In a spring-applied brake, this part is pushed against a friction lining by a spring and pulled back by a magnet. The magnet's pole face is the datum; angles are about the shaft.
- The lining is a ring 25 × 20 mm, 2.1 mm in front of the datum. The stroke is 0.1 mm when new.
- The poles are rings of 12 to 18 mm and 26.2 to 35 mm. The spring, 9.1 mm inside and 11.7 mm outside, presses with 58 N.
- The shaft is 7.8 mm across, the housing's bore 35.1 mm.
- Three fixed 4 mm pins on a 30.5 mm circle, at 47°, 167° and 287°, take the torque of 0.26 N m. Play is half a degree each way at most.
- Screw heads 4.5 mm across stand on the same circle at 77° and 257°. Two thin wires pass at 205°, 15.4 mm out.
- 4,000 a year.

The magnet needs soft iron and the lining a flat face, so this is a plate of low-carbon DC01, laser cut and ground on both sides to 2.0 mm. That leaves the 0.1 mm stroke.

It is 34.6 mm across, which covers the poles but for the outermost 0.2 mm and its notches. The 9 mm bore clears the shaft and still lets the spring's 9.1 mm inner edge bear on steel.

Everything that passes it near the rim does so through round-ended notches, open to the rim, which the laser cuts in the same pass. The three for the pins are 4.2 mm wide: 0.1 mm a side at 15.25 mm radius is 0.4° each way. The pins touch before the rim can reach the housing, which is 0.25 mm away. Notches for the screw heads are 5.2 mm wide and end at radius 12.65 mm, just outside the lining, so the rubbing face stays whole. The wires' notch is 3.2 mm wide.

The part in FreeCAD (millimetres):

```python
"""Armature.

z = 0 is the face toward the lining, and z points to the magnet. With the brake on, the pole face (the datum) is at z = 2.1.
"""

import FreeCAD as App
import Part
from FreeCAD import Vector

BRAKE_D = 35
POCKET_D = 26.2
BRAKE_BORE = 9
PLATE_D = 34.6
PLATE_T = 2
SPACER_D = 4
SPACER_PCD = 30.5
SPACER_ANGLES = (47, 167, 287)
SPACER_PLAY = 0.2
HEAD_NOTCH = 5.2
LEAD_SLOT_W = 3.2
LEAD_SLOT_ANGLE = 205
POST_PCD = 30.5
POST_ANGLES = (77, 257)


def rim_notches(*rows):
    """Round-ended notches, open to the rim; each row is width, pitch circle and angles."""
    notches = []
    for width, circle, angles in rows:
        x, y = circle / 2, width / 2
        low, high = Vector(x, -y, 0), Vector(x, y, 0)
        end = Part.Arc(low, Vector(x - y, 0, 0), high).toShape()
        sides = Part.makePolygon([high, Vector(x + BRAKE_D / 4, y, 0), Vector(x + BRAKE_D / 4, -y, 0), low])
        notch = Part.Face(Part.Wire([end] + sides.Edges)).extrude(Vector(0, 0, PLATE_T))
        notches += [notch.rotated(Vector(0, 0, 0), Vector(0, 0, 1), angle) for angle in angles]
    return notches


LEAD_NOTCH = (LEAD_SLOT_W, POCKET_D + LEAD_SLOT_W, (LEAD_SLOT_ANGLE,))
SCREW_NOTCHES = (HEAD_NOTCH, POST_PCD, POST_ANGLES)

armature = Part.makeCylinder(PLATE_D / 2, PLATE_T).cut(Part.makeCylinder(BRAKE_BORE / 2, PLATE_T))
# The seam of the rim falls in the lead notch, so no rim face is split
armature = armature.rotated(Vector(0, 0, 0), Vector(0, 0, 1), LEAD_SLOT_ANGLE)
armature = armature.cut(rim_notches(LEAD_NOTCH, SCREW_NOTCHES, (SPACER_D + SPACER_PLAY, SPACER_PCD, SPACER_ANGLES)))

result = armature
Part.show(result)
```
